On a 20 mm shaft in a breaker's spring drive, one hub must join a cam, a stop arm and a hand-charging clutch to the shaft. Positions count forward from the 8 mm cross pin, a slotted spring pin 28 mm long with 1.6 mm chamfers, that locks hub and shaft. The cam, 12 mm thick, occupies 10 to 22. A roller clutch for a 30 mm shaft runs directly on the hub from -26.8 to -6.8 and needs a hard, ground race. The stop arm, 5 mm thick, sits from -32 to -27 and must not turn on the hub. A bearing flange limits the hub at -35, and another clutch's inner ring rests against its front at 23.8. Torque reaches 110 N m if the charging motor stalls with the stop arm on its latch; the life is 2000 operations. 600 hubs are needed a year.

The roller clutch needs a hard race, so the hub is turned from 16MnCr5, case hardened, and ground to 30 mm there. It is 58.6 mm long with a 20 mm bore.

A 36 mm collar from -6.6 to 10 does three jobs. It stops the clutch on one side, locates the cam on the other, and thickens the wall round the cross pin. The 28 mm pin ends inside it, 4 mm deep in each wall; less the chamfer, 2.4 mm of that bears: 110 N m gives 4910/(2.4 × 8) = 256 MPa, well under the core's yield of about 590 MPa.

The cam goes on the 30 mm front spigot and is welded before hardening, so both are hardened together. The spigot stands 1.8 mm beyond the cam and meets the next clutch.

At the rear, two flats 26 mm apart carry the stop arm. They end at -27, so their shoulder also sets its place, and the race starts right in front of it.

The model, in build123d:

```python
"""Cam hub. The hand clutch runs behind its collar and the cam is welded in front of it; the stop arm sits on the flats."""

from build123d import *

T = 2
SHAFT_D = 20
LEVER_T = 5
HUB_D = 28
STUD_COLLAR = 5
CROSS_PIN_D = 8
CASE_Y = (-17, 110)
CASE_T = 3
INNER_Y = 30  # rear face of the plate that carries the shaft's front bearing
CLUTCH_W = 14
X, Y, Z = Vector(1, 0, 0), Vector(0, 1, 0), Vector(0, 0, 1)
DOWN = (Align.CENTER, Align.CENTER, Align.MAX)
CUT = Mode.SUBTRACT


def at(x, y, z, way=Z, along=None):
    """A place whose z axis points one way and whose x axis lies along another."""
    return Location(Plane((x, y, z), x_dir=along or (Y if abs(way.X) > 0.9 else X), z_dir=way))


def block(x, y, z, mode=Mode.ADD):
    with Locations((sum(x) / 2, sum(y) / 2, sum(z) / 2)):
        Box(abs(x[1] - x[0]), abs(y[1] - y[0]), abs(z[1] - z[0]), mode=mode)


def holes(places, d, depth=3 * T, datum=(0, 0, 0)):
    """Holes that run back from each place; datum is where the piece's origin lies among them."""
    with Locations(*[Pos(-Vector(datum)) * place for place in places]):
        Cylinder(d / 2, depth, align=DOWN, mode=CUT)


def outline(*corners):
    """A sketch through corners (x, y), or (x, y, radius) where they are rounded."""
    with BuildSketch(mode=Mode.PRIVATE) as shape:
        Polygon(*[corner[:2] for corner in corners], align=None)
        for x, y, *radius in corners:
            if radius:
                fillet(shape.vertices().sort_by_distance((x, y, 0))[0], radius[0])
    return shape.sketch


def revolved(corners, place=Pos(), mode=Mode.ADD):
    """A body of corners (radius, z) about the place's z axis."""
    revolve(place * (Plane.XZ * outline(*corners)), Axis(place), mode=mode)


def turned(*steps, bore=0, start=0, place=Pos(), mode=Mode.ADD):
    """Steps (diameter, length), or (diameter, length, end diameter) for a cone, up the z axis."""
    corners, z = [(bore / 2, start)], start
    for d, length, *end in steps:
        corners += [(d / 2, z), ((end[0] if end else d) / 2, z + length)]
        z += length
    revolved(list(dict.fromkeys([*corners, (bore / 2, z)])), place, mode)


def lead_in(piece, size=0.5):
    """Chamfers on the round edges of both ends."""
    rims = piece.edges().filter_by(GeomType.CIRCLE).group_by(Axis.Z)
    chamfer(rims[0] + rims[-1], size)


def flats(across, z, reach=40):
    """Two flats along x on a shaft that stands on the z axis."""
    for side in (-1, 1):
        block((-reach, reach), (side * across / 2, side * reach), z, CUT)


def cross_hole(z):
    holes([at(HUB_D, 0, z, X)], CROSS_PIN_D, 2 * HUB_D)


CAM_Y = 60
CAM_HUB_D = 30
CAM_COLLAR_D = 36
CAM_HUB_FLATS = 26
CLUTCH_Y = INNER_Y + 2.2 + CLUTCH_W
CASE_BACK = CASE_Y[1] - CASE_T
HAND_CLUTCH = (37, 20)
HAND_ARM_Y = 96.8
CAM_COLLAR_Y = HAND_ARM_Y - HAND_CLUTCH[1] - 0.2
CAM_PIN_Y = 70

rear = CAM_PIN_Y - CASE_BACK + 2.2
with BuildPart() as hub:
    turned((CAM_HUB_D, CAM_PIN_Y - CAM_COLLAR_Y - rear), (CAM_COLLAR_D, CAM_COLLAR_Y - CAM_Y), (CAM_HUB_D, CAM_Y - CLUTCH_Y), bore=SHAFT_D, start=rear)
    lead_in(hub)
    flats(CAM_HUB_FLATS, (rear, CAM_PIN_Y - CASE_BACK + STUD_COLLAR + LEVER_T))
    cross_hole(0)

result = hub.part
```
